A small floor robot runs directly on its two motor shafts, and this part is what touches the floor. The shaft is 1.5 mm across, ends 4.5 mm from the motor's face and has a 0.2 mm chamfer. It stands at 65 degrees to the floor and turns at 5,400 rpm; the robot should then travel at about 0.4 m/s. Measured from the motor's face, a mounting plate fills the first 0.8 mm, and two screw heads reach to 2.1 mm, no nearer to the axis than 2.9 mm. The part carries 0.65 N while driving and 5.6 N when someone presses on the robot, and passes on 0.4 mN m. Steel must never touch the floor, which is smooth, hard and indoors. It is pushed on by hand, without glue. We need 4,000 a year.

Speed sets the size. At 5,400 rpm, 0.4 m/s needs a rolling radius of about 0.7 mm. A ball nose on a tilted shaft rolls on its radius times cos 65, so a 3.4 mm ball gives 0.72 mm and 0.41 m/s. It also passes the screw heads with 1.2 mm to spare.

Natural rubber gives grip and stretches. The bore is moulded at 1.3 mm, so the 1.5 mm shaft stretches it by 15 % and holds it without glue. A 0.3 mm lead-in at the mouth helps to start it.

The end is closed. The floor pushes along the shaft, and an open sleeve would creep up; this cap bottoms on the shaft's end. The bore is 3.2 mm deep in a length of 5.2 mm, which leaves 2 mm of rubber beyond the shaft's end and puts the mouth 0.5 mm clear of the plate.

The mould parts at the mouth, so the running nose has no flash.

CAD program (build123d, mm):

```python
"""Tyre. Its mouth is at z = 0, 1.3 mm from the motor's face, and its nose points to +z."""

from build123d import *

UP = (Align.CENTER, Align.CENTER, Align.MIN)
TYRE_D, TYRE_L = 3.4, 5.2
TYRE_BORE, TYRE_GRIP, TYRE_LEAD = 1.3, 3.2, 0.3  # as moulded; the shaft stretches the bore by 15 %
NOSE_AT = TYRE_L - TYRE_D / 2  # from the mouth to the ball's middle

with BuildPart() as tyre:
    Cylinder(TYRE_D / 2, NOSE_AT, align=UP)
    with Locations((0, 0, NOSE_AT)):
        Sphere(TYRE_D / 2)
    with Locations(Plane.YX):
        CounterSinkHole(TYRE_BORE / 2, TYRE_BORE / 2 + TYRE_LEAD, TYRE_GRIP, 90)

result = tyre.part
```
